Please design the end piece that carries a drone's motor on its tubular arm. The motor's axis is x = 0, the arm's axis z = 0, and the arm comes from -x.

The tube is 30 x 1 mm and ends at x = -46. It has a 3 mm pin hole in its upper wall at x = -62. The motor stands on z = 9 and has four M4 threads, 6 mm deep, on a 30 mm circle at 45°. It lifts with 106 N and twists with up to 2.9 N m.

Below, a speed controller's back lies at z = 3, with M3 screws at x = ±27. It must shed heat into your part through a soft pad, 46 x 39 x 1 mm. Its leads arrive through the tube. A plastic housing, 44 mm in inner radius, clamps the part at x = 39.5 between z = 3 and z = 9 with a 2.9 mm screw. It gets wet. 1,600 a year.

One piece has to be bracket and heat sink, so it is 6061: light, and a good conductor. It is turned from 40 mm bar, then milled.

The spigot is 27.7 mm across and 34 mm long. That leaves 0.15 mm for glue all round in the tube, and a 3 mm hole takes a pin as a backup. A 23 mm bore brings the leads in, and a 14 mm slot lets them out below.

The rest is a flat tongue, 6 mm thick, between motor and controller. At its root it is cut from the 30 mm collar and is only about 27 mm wide on average. There 106 N x 36.5 mm gives 3.9 N m and about 24 MPa.

A recess 0.8 mm deep squeezes the 1 mm pad, while the controller's screws pull it against the metal on either side. The motor screws are countersunk into that recess, so their heads don't lift the pad. The outer corners would reach a radius of 47 mm, so they are cut back to clear the housing.

The part in CadQuery (millimetres):

```python
"""Motor mount. A spigot in the tube, and a flat tongue with the motor on top and its controller beneath."""

import cadquery as cq

CLEAR = {2.5: 2.9, 3: 3.4, 4: 4.5, 6: 6.6}
TUBE_D = 30
TUBE_WALL = 1
GLUE_GAP = 0.3
PIN_D = 3
SPIGOT_END, COLLAR_X, FLATS_X, HEAD_X, TAPER_X, TIP_X, MOUNT_PIN = -80, -46, -36.5, -36, 31, 43, -62
HEAD_D, TIP_W, MOUNT_BORE, BORE_END, EXIT_W = 40, 16, 23, -41, 14
SEAT_Z = 9
UNDER_Z = 3
PAD_L = 46
PAD_POCKET = 0.8
SPIGOT_D = TUBE_D - 2 * TUBE_WALL - GLUE_GAP
MOTOR_PCD = 30
ESC_SCREW_X = 27
POD_D = 95
POD_SCREW_R = 39.5

MOUNT_PROFILE = [(SPIGOT_END, SPIGOT_D / 2 - 0.5), (SPIGOT_END + 0.5, SPIGOT_D / 2), (COLLAR_X, SPIGOT_D / 2), (COLLAR_X, TUBE_D / 2), (HEAD_X, TUBE_D / 2),
                 (HEAD_X, HEAD_D / 2), (TIP_X, HEAD_D / 2)]

mount = (
    cq.Workplane("XZ")
    .polyline([*MOUNT_PROFILE, (TIP_X, 0), (BORE_END, 0), (BORE_END, MOUNT_BORE / 2), (SPIGOT_END, MOUNT_BORE / 2)])
    .close()
    .revolve(360, (0, 0, 0), (1, 0, 0))
)
for z in (SEAT_Z, UNDER_Z - HEAD_D):
    mount = mount.cut(
        cq.Workplane("XY", origin=(FLATS_X, 0, z)).box(POD_D, 2 * HEAD_D, HEAD_D, centered=(False, True, False))
    )
mount = mount.cut(
    cq.Workplane("XY", origin=(0, 0, UNDER_Z + PAD_POCKET - 2)).box(PAD_L + 1, 2 * HEAD_D, 2, centered=(True, True, False))
)

# the leads come out under the tongue
leads = (
    cq.Workplane("XY", origin=(HEAD_X, 0, UNDER_Z))
    .slot2D(2 * (HEAD_X - BORE_END) + EXIT_W, EXIT_W)
    .extrude(-HEAD_D)
)
mount = mount.cut(leads)

mount = (
    mount.copyWorkplane(cq.Workplane("YX", origin=(0, 0, UNDER_Z + PAD_POCKET)))
    .polarArray(MOTOR_PCD / 2, 45, 360, 4)
    .cskHole(CLEAR[4], 9, 90)
)

pin = cq.Workplane("XY", origin=(MOUNT_PIN, 0, 0)).circle(PIN_D / 2).extrude(HEAD_D)
esc_screws = (
    cq.Workplane("XY")
    .pushPoints([(-ESC_SCREW_X, 0), (ESC_SCREW_X, 0)])
    .circle(3 / 2)
    .extrude(HEAD_D, both=True)
)
pod_screw = cq.Workplane("XY", origin=(POD_SCREW_R, 0, 0)).circle(CLEAR[3] / 2).extrude(HEAD_D, both=True)
mount = mount.cut(pin).cut(esc_screws).cut(pod_screw)

for side in (1, -1):  # the corners are cut back to clear the pod
    corner = (
        cq.Workplane("XY")
        .polyline([(TAPER_X, side * HEAD_D / 2), (TIP_X, side * TIP_W / 2), (TIP_X, side * HEAD_D / 2)])
        .close()
        .extrude(HEAD_D, both=True)
    )
    mount = mount.cut(corner)

result = mount
```
